In the nose of a robotic mower, this socket receives the two sprung leaves of the dock. Datum: the middle of the nose opening; depth counts rearward from the face, height up from the middle.
- The opening is 146.6 x 29.6 mm with round ends, in a nose curved to a radius of about 178 mm.
- The leaves are 12 mm wide and 58 mm apart between centres. They may arrive 15 mm off to either side.
- Each meets a 0.8 mm steel strip whose underside is at height -0.4. The strip's front plate, 44 mm wide, lies at depth 18.5 to 28.5. A 10 mm neck leads back from it to a screw hole at depth 45.5, 29 mm from the middle.
- Under each hole stands a chassis boss for a 3.5 mm screw, with its top at height -2.9.
- Rain and grass get in; the strips must not be bridged, and the hull behind must stay shielded.

The leaves come in with an error, so the mouth is a funnel. It narrows from about 142 x 25 mm at the face to 116 x 16 mm at a depth of 9 mm. The leaves span 70 mm over their outer edges, so the throat leaves 23 mm on each side for the 15 mm error. ASA suits a visible part in the sun.

A back wall of 2.5 mm shields the hull. Each strip's neck passes it through a slit of 10.6 x 1.2 mm, while the wide plate stays in the mouth. Behind the wall two shelves, 2.5 mm thick, lie between strip and boss, so one screw a side holds both the contact and the socket.

A rib, 3.3 mm thick at the back wall and 2.6 mm at its front edge, stands in the middle of the throat, so that wet grass does not bridge the strips. Mouth and slits face forward, and one slide forms them all.

The part in CadQuery (millimetres):

```python
"""Charging socket.

The middle of the nose opening lies at (-334.5, 0, 88); +x points rearward and +z up.
"""

import math
import cadquery as cq

WALL = 2.5  # of the throat, the back wall and the shelves
DRAFT = 1
MID = (3.5, 2.7, 3.9, 8)
SLOT_W, SLOT_H, SLOT_Z = 146, 29, 88
SOCKET_FACE, SOCKET_R, SOCKET_BACK, SOCKET_THROAT = -334.5, 178, -303, (116, 16)
CONTACT_Y, CONTACT_T, CONTACT_SCREW_X = 29, 0.8, -289


def tan(degrees):
    return math.tan(math.radians(degrees))


def both_sides(x, y):
    return [(x, side * y) for side in (-1, 1)]


def ring(right):
    """The closed wire of a half ring and its mirror image."""
    left = [cq.Vector(p.x, -p.y, p.z) for p in right[::-1]]
    return cq.Wire.assembleEdges([
        cq.Edge.makeSpline(
            half,
            tangents=[cq.Vector(0, half[1].y, 0), cq.Vector(0, -half[-2].y, 0)],
            parameters=list(range(len(half))),
            scale=False,
        )
        for half in (right, left)
    ])


def hull(*rings):
    """A solid skinned over half rings, each joined straight to its neighbours; the first and the last are flat."""
    return cq.Workplane(obj=cq.Solid.makeLoft([ring(r) for r in rings], True))


CONTACT_Z = SLOT_Z - CONTACT_T / 2


def socket_ring(width, height, depth, flat=False):
    """An oval in the nose's slot, depth behind the curved face."""
    r, reach = height / 2, (width - height) / 2
    edge = [
        *((reach * k / 5, -r) for k in range(5)),
        *((reach + r * math.sin(a), -r * math.cos(a)) for a in (math.pi * k / 10 for k in range(11))),
        *((reach * k / 5, r) for k in range(4, -1, -1)),
    ]
    return [
        cq.Vector(SOCKET_FACE + depth + (0 if flat else y * y / (2 * SOCKET_R)), y, SLOT_Z + z)
        for y, z in edge
    ]


def socket_mouth():
    width, height = SOCKET_THROAT
    back = SOCKET_BACK - SOCKET_FACE - WALL
    return hull(
        socket_ring(SLOT_W + 8, SLOT_H + 8, -30, True),
        socket_ring(SLOT_W + 6, SLOT_H + 6, 0.9),
        socket_ring(SLOT_W - 3.6, SLOT_H - 3.6, 0),
        socket_ring(width, height, 9),
        socket_ring(width - 1.5, height - 1.5, back, True),
    )


width, height = (size + 2 * WALL for size in SOCKET_THROAT)
socket = hull(
    socket_ring(SLOT_W - 0.4, SLOT_H - 0.4, -3, True),
    socket_ring(SLOT_W - 0.4, SLOT_H - 0.4, 3),
    socket_ring(width, height, 11.5),
    socket_ring(width, height, SOCKET_BACK - SOCKET_FACE, True),
)

# the back wall drafts both ways from the contacts
behind = (
    cq.Workplane("XZ", origin=(SOCKET_BACK, 0, CONTACT_Z))
    .polyline([(0, 0), (-50 * tan(DRAFT), 50), (50, 50), (50, -50), (-50 * tan(DRAFT), -50)])
    .close()
    .extrude(100, both=True)
)

shelves = (
    cq.Workplane("XY", origin=(0, 0, CONTACT_Z - WALL))
    .pushPoints(both_sides(CONTACT_SCREW_X - 4.5, CONTACT_Y))
    .placeSketch(cq.Sketch().rect(23, 14).vertices().fillet(3))
    .extrude(WALL, taper=DRAFT)
)

divider = (
    cq.Workplane(cq.Plane((SOCKET_BACK, 0, SLOT_Z), (0, 0, 1), (-1, 0, 0)))
    .rect(SLOT_H, 3.4)
    .extrude(SOCKET_BACK - SOCKET_FACE - 9, taper=DRAFT)
)

contact_slits = (
    cq.Workplane("XY", origin=(0, 0, CONTACT_Z))
    .pushPoints(both_sides(SOCKET_BACK - 5, CONTACT_Y))
    .box(5.5, 10.6, CONTACT_T + 0.4, centered=(False, True, False))
)

screw_holes = (
    cq.Workplane("XY")
    .pushPoints(both_sides(CONTACT_SCREW_X, CONTACT_Y))
    .circle(MID[2] / 2)
    .extrude(200)
)

result = (
    socket.cut(behind)
    .union(shelves)
    .cut(socket_mouth().cut(divider))
    .cut(contact_slits)
    .cut(screw_holes)
)
```
